- Last gear of a toy robot's drive, and one half of its overload clutch: it must drive the crankshaft, yet slip when a child holds a limb.
- Datum: the toothed face of an acetal clutch hub on the crankshaft, z = 0.
- Hub teeth: six radial ridges, 0.6 mm high with 45-degree flanks, 1.4 mm wide at the foot, out to radius 4.8 mm.
- The hub's sleeve runs on through the gear, 5.99 mm across at z = 0 and tapering slightly.
- A coil spring, 7.6 mm outside, pushes the gear onto the hub with 9 N.
- Driving pinion: acetal, 10 teeth, module 0.6, 20 degrees, shift +0.3, axis 13.2 mm away, z -0.7 to 3.3. Reduction 3.4:1.
- The housing leaves a radius of 11.5 mm.
- 76 rpm, 30 N mm running, 90 N mm at most. Greased. 200,000 a year.

A reduction of 3.4 on a ten-tooth pinion gives 34 teeth. With a shift of -0.3 to suit the pinion, the tip radius is 10.6 mm and clears the housing by 0.9.

I mould it in PA6 because both parts that rub on it, pinion and hub, are acetal, and unlike plastics wear less on each other. The bore is 6.14 mm, 0.15 over the sleeve's thickest point, so the gear turns and slides freely when the clutch slips.

Six pockets in the hub-side face take the ridges. They have the same 45-degree flanks but run 0.4 mm further outward, so the ridges never bind at their ends. At a mean radius of 3.9 mm, 9 N holds 35 N mm without friction and about 53 at a friction of 0.2. That is above the running torque and below the limit, but the slip point needs a test.

The gear is 3 mm wide and lies inside the pinion's length. Its far face stays flat for the spring.

The part in build123d (millimetres):

```python
"""Output gear."""

import math
from build123d import *

DRAFT = 0.7
PLAY = 0.15  # on the diameter, between the bore and the hub's sleeve
MODULE = 0.5
LAST_MODULE = 0.6
OUTPUT_TEETH = 34
SHIFT = 0.3
BACKLASH = 0.08
OUTPUT_W = 3
GEAR_STEP = 2.7
FIRST_GEAR_X = -15
BUSH_IN = 14.4
BUSH_SPIGOT = 1.2
CLUTCH_D = 10
CLUTCH_TEETH = 6
CLUTCH_TOOTH = 0.7
CLUTCH_SLEEVE = 5.6


def polar(r, angle, at=(0, 0)):
    return (at[0] + r * math.cos(math.radians(angle)), at[1] + r * math.sin(math.radians(angle)))


OUTPUT_X = FIRST_GEAR_X + 3 * GEAR_STEP
YZ = Plane.YZ


def polygon(corners):
    """A polygon; a third number rounds that corner."""
    points = [c[:2] for c in corners]
    if sum(a[0] * b[1] - a[1] * b[0] for a, b in zip(points, points[1:] + points[:1])) < 0:
        points.reverse()
    with BuildSketch() as sketch:
        Polygon(*points, align=None)
        for corner in corners:
            if len(corner) > 2:
                fillet(sketch.vertices().sort_by_distance((*corner[:2], 0))[0], corner[2])
    return sketch.face()


def both_sides(half):
    return [*half, *((-c[0], *c[1:]) for c in reversed(half) if c[0])]


def prism(plane, face, start, end, draft=DRAFT):
    """The face, laid on the plane at height start and drawn to end; it narrows toward end."""
    laid, way = plane.offset(start) * face, plane.z_dir * math.copysign(1, end - start)
    if laid.normal_at().dot(way) < 0:
        laid = -laid
    return Solid.extrude_taper(laid, way * abs(end - start), draft) if draft else Solid.extrude(laid, way * abs(end - start))


def gear_outline(teeth, shift, module=MODULE):
    """Involute teeth, 20 degrees; the first lies on +x."""
    pitch, pressure = module * teeth / 2, math.radians(20)
    base, tip, root = pitch * math.cos(pressure), pitch + module * (1 + shift), pitch - module * (1.25 - shift)
    thick = module * (math.pi / 2 + 2 * shift * math.tan(pressure)) - BACKLASH / 2

    def half(r):
        angle = math.acos(min(base / r, 1))
        return math.degrees(thick / 2 / pitch + math.tan(pressure) - pressure - math.tan(angle) + angle)

    foot = max(base, root)
    with BuildSketch() as sketch:
        with BuildLine():
            for k in range(teeth):
                mid = 360 * k / teeth
                for side in (-1, 1):
                    ThreePointArc(*(polar(r, mid + side * half(r)) for r in (foot, (foot + tip) / 2, tip)))
                    if root < base:
                        Line(polar(root, mid + side * half(root)), polar(base, mid + side * half(base)))
                Line(polar(tip, mid - half(tip)), polar(tip, mid + half(tip)))
                Line(polar(root, mid + half(root)), polar(root, mid + 360 / teeth - half(root)))
        make_face()
    return sketch.face()


def clutch_teeth(end_play=0.0):
    """Radial ridges of 90 degrees, standing on z = 0; with end play, their pockets."""
    ridge = prism(YZ, polygon(both_sides([(CLUTCH_TOOTH + 0.1, -0.1), (0.1, CLUTCH_TOOTH - 0.1)])), CLUTCH_SLEEVE / 2 - 0.2 - end_play, CLUTCH_D / 2 - 0.2 + end_play, 0)
    return [Rot(0, 0, 360 * k / CLUTCH_TEETH) * ridge for k in range(CLUTCH_TEETH)]


SLEEVE_TIP = BUSH_IN - BUSH_SPIGOT - OUTPUT_X
SLEEVE_ROOT_D = CLUTCH_SLEEVE + 2 * SLEEVE_TIP * math.tan(math.radians(0.55))

with BuildPart() as gear:
    extrude(gear_outline(OUTPUT_TEETH, -SHIFT, LAST_MODULE), OUTPUT_W)
    Hole((SLEEVE_ROOT_D + PLAY) / 2)
    add(clutch_teeth(0.4), mode=Mode.SUBTRACT)

result = gear.part
```
